A glass encoder disc, 80 mm outside, 32 mm in the bore and 1 mm thick, must turn with a shaft at up to 1,700 rpm and be set true to 0.003 mm while the spindle runs. From the shaft's end face, downward: the disc's upper face lies at 1 mm and its track, Ø76.5 on the underside, is read from below; a fixed Ø12 tube round the central air line ends at 2 mm and must not be touched, though a 1 mm wire must not pass. The shaft's end is Ø23.96 with a 10 mm bore, three M2.5 threads and, midway between two of them, a 2.5 mm pin standing out 2.5 mm, all on Ø18.5; a fixed board with a 24 mm inner radius starts level with the end face. The parts warm by 50 K, and 1,000 hubs are needed yearly.

Glass and metal are to be bonded here, so their growth decides the material. Over a 42 mm bond and 50 K, aluminium would outgrow the glass by about 0.03 mm, ferritic stainless steel 430 by about 0.003 mm.

The recess for the shaft and the disc's face are turned in one chucking, so the disc runs flat. A 3 mm deep Ø24 recess centres the hub on the shaft, and three screws and the pin hold it.

The disc is not centred by its bore. The hub's Ø31.6 seat leaves 0.2 mm a side, so the disc can be pushed true by its track and then bonded by its face alone. The Ø42 rim gives a bond 5 mm wide and stays 3 mm inside the fixed board.

A Ø13 pocket below surrounds the tube's end with 0.5 mm of air at the side and above, which keeps a 1 mm wire out without rubbing.

CAD program (OpenSCAD, mm):

```openscad
/*
Encoder hub. Ferritic stainless steel, which grows with warmth nearly as the glass does.

Drawn as it is fitted, with z upward: the shaft's end face lies at z = 15.
*/

$fn = 192;
eps = 0.01;

CLEARANCE = [[2, 2.4], [2.5, 2.9], [3, 3.4], [4, 4.5], [5, 5.5]];
EDGE = 0.3; // broken edges
PIN_PLAY = 0.1;
TUBE_D = 12;
TUBE_TOP = 13;
BORE_D = 10;
// diameter of the recess for the shaft, and height of the shaft's end face
TAIL_D = 24;
TAIL_Z = 15;
RUNNING_GAP = 0.5;
DISC_BORE = 32;
DISC_T = 1;
DISC_Z = 13;
DISC_FLOAT = 0.2; // a side, free of glue: the disc is pushed true on the running spindle, to 0.003, and then bonded by its face
DISC_SEAT_D = DISC_BORE - 2 * DISC_FLOAT;
HUB_Z = 12;
HUB_D = 42;
HUB_RIM_TOP = 15.5;
HUB_COLLAR_D = 29;
HUB_TOP = 18;
HUB_CIRCLE = 18.5;
HUB_SCREWS = 3;
HUB_THREAD = 2.5;
HUB_PIN_D = 2.5;
HUB_PIN_ANGLE = 60;

// Corners of the turned outline: [diameter, height, chamfer]
HUB_DISC_SIDE = [
    [DISC_SEAT_D, HUB_Z, EDGE],
    [DISC_SEAT_D, DISC_Z + DISC_T],
    [HUB_D, DISC_Z + DISC_T]
];
HUB_COLLAR = [
    [HUB_D, HUB_RIM_TOP, 0.2],
    [HUB_COLLAR_D, HUB_RIM_TOP],
    [HUB_COLLAR_D, HUB_TOP, EDGE]
];
HUB_RECESS = [
    [TAIL_D, HUB_TOP, EDGE],
    [TAIL_D, TAIL_Z],
    [BORE_D, TAIL_Z, EDGE]
];
HUB_LABYRINTH = [
    [BORE_D, TUBE_TOP + RUNNING_GAP],
    [TUBE_D + 2 * RUNNING_GAP, TUBE_TOP + RUNNING_GAP],
    [TUBE_D + 2 * RUNNING_GAP, HUB_Z, 0.2]
];

// The points [radius, height] of a closed turned outline, with its chamfers cut.
function chamfered(corners) =
    let (n = len(corners), points = [for (c = corners) [c[0] / 2, c[1]]])
    [
        for (k = [0 : n - 1])
            let (here = points[k], corner = corners[k])
            each (len(corner) == 2
                ? [here]
                : [for (other = [points[(k + n - 1) % n], points[(k + 1) % n]])
                    here + (other - here) * corner[2] / norm(other - here)])
    ];

module half_section(corners) {
    polygon(chamfered(corners));
}

// A hole through the web, on the hub's circle.
module hole(d, angle) {
    rotate([0, 0, angle])
        translate([HUB_CIRCLE / 2, 0, HUB_Z - eps])
            cylinder(d = d, h = TAIL_Z - HUB_Z + 2 * eps);
}

module hub() {
    difference() {
        rotate_extrude()
            half_section(concat(HUB_DISC_SIDE, HUB_COLLAR, HUB_RECESS, HUB_LABYRINTH));
        for (k = [0 : HUB_SCREWS - 1])
            hole(lookup(HUB_THREAD, CLEARANCE), k * 360 / HUB_SCREWS);
        hole(HUB_PIN_D + PIN_PLAY, HUB_PIN_ANGLE);
    }
}

hub();
```
